- Sits on top of a post and holds a sensor plate and an infrared emitter beside a passing wafer.
- Datum: the post's top, its front face and its middle.
- Post: 50 mm wide, 12 mm deep; M4 threads at ±15 mm, 6 mm behind the front.
- Sensor plate: 6 mm thick, hangs below with its rear face 30 mm behind the datum; M3 threads in its top edge at ±12 mm, 27 mm behind.
- Emitter: a 6 mm steel stem, upright, 25.5 mm left and 23 mm behind. It is turned by hand to aim the beam, then locked. Its head starts 14 mm up.
- Wafer: its edge passes 34 mm behind the front face, up to 4.5 mm above the post's top. Keep 3 mm clear.
- Load: a few newtons, and knocks while aiming.
- Cleanroom; 60 a year.

Everything hangs within 30 mm of the post's front, so one flat plate does it: 61 x 30 x 8 mm, milled from 6061. A lifted wafer passes at the plate's own height, so its rear edge stops at 30 mm and leaves 4 mm to the wafer.

The stem's hole is reamed to 6.03 mm, close enough to keep the emitter upright while it turns. An M4 screw from the left end locks it. That end stands 10.5 mm beyond the stem's axis, which gives the screw 7.5 mm of thread, and the 8 mm thickness leaves 2 mm of metal above and below it.

The M4 screws into the post are counterbored. The M3 screws for the sensor plate stand on the top face, where the emitter's head is still 6 mm up. On the right the cap ends flush with the post.

The part in FreeCAD (millimetres):

```python
"""Post cap."""

import FreeCAD as App
import Part
from FreeCAD import Vector

UP = Vector(0, 0, 1)
LEFT = Vector(-1, 0, 0)
BOTH = (-1, 1)
CLEARANCE = {2: 2.4, 2.5: 2.9, 3: 3.4, 4: 4.5, 5: 5.5, 6: 6.6}
COUNTERBORE = {3: 6, 4: 8, 5: 9.5, 6: 11}
DOWEL_PLAY = 0.03

RIM_Z = 2
NOTCH_Y = 84
POST_W = 50
POST_T = 12
POST_H = 248
POST_AT = Vector(0, -NOTCH_Y - POST_T, RIM_Z)
POST_CAP_AT, POST_CAP_X, POST_CAP_W, POST_CAP_T = POST_AT + UP * POST_H, -36, 30, 8
POST_CAP_GRIP = 3.5
POST_CAP_SCREWS = [Vector(15 * s, POST_T / 2, POST_CAP_GRIP) for s in BOTH]
HANGER_T = 6
HANGER_SCREWS = [Vector(12 * s, POST_CAP_W - HANGER_T / 2, POST_CAP_T) for s in BOTH]
HEAD_AT = Vector(-25.5, -73, 264)
STEM_D = 6
LOCK_SCREW_M = 4


def bore(way, points, d, depth):
    """Flat-bottomed or through holes, from a face that looks along way."""
    return [Part.makeCylinder(d / 2, depth, p, way * -1) for p in points]


stem = HEAD_AT - POST_CAP_AT
cap = Part.makeBox(POST_W / 2 - POST_CAP_X, POST_CAP_W, POST_CAP_T, Vector(POST_CAP_X, 0, 0))

holes = bore(UP, POST_CAP_SCREWS, CLEARANCE[4], POST_CAP_GRIP)
holes += bore(UP * -1, POST_CAP_SCREWS, COUNTERBORE[4], POST_CAP_T)
holes += bore(UP, HANGER_SCREWS, CLEARANCE[3], POST_CAP_T)
holes += bore(UP, [Vector(stem.x, stem.y, POST_CAP_T)], STEM_D + DOWEL_PLAY, POST_CAP_T)
holes += bore(LEFT, [Vector(POST_CAP_X, stem.y, POST_CAP_T / 2)], LOCK_SCREW_M, stem.x - POST_CAP_X)

for hole in holes:
    cap = cap.cut(hole)

result = cap.removeSplitter()
Part.show(result)
```
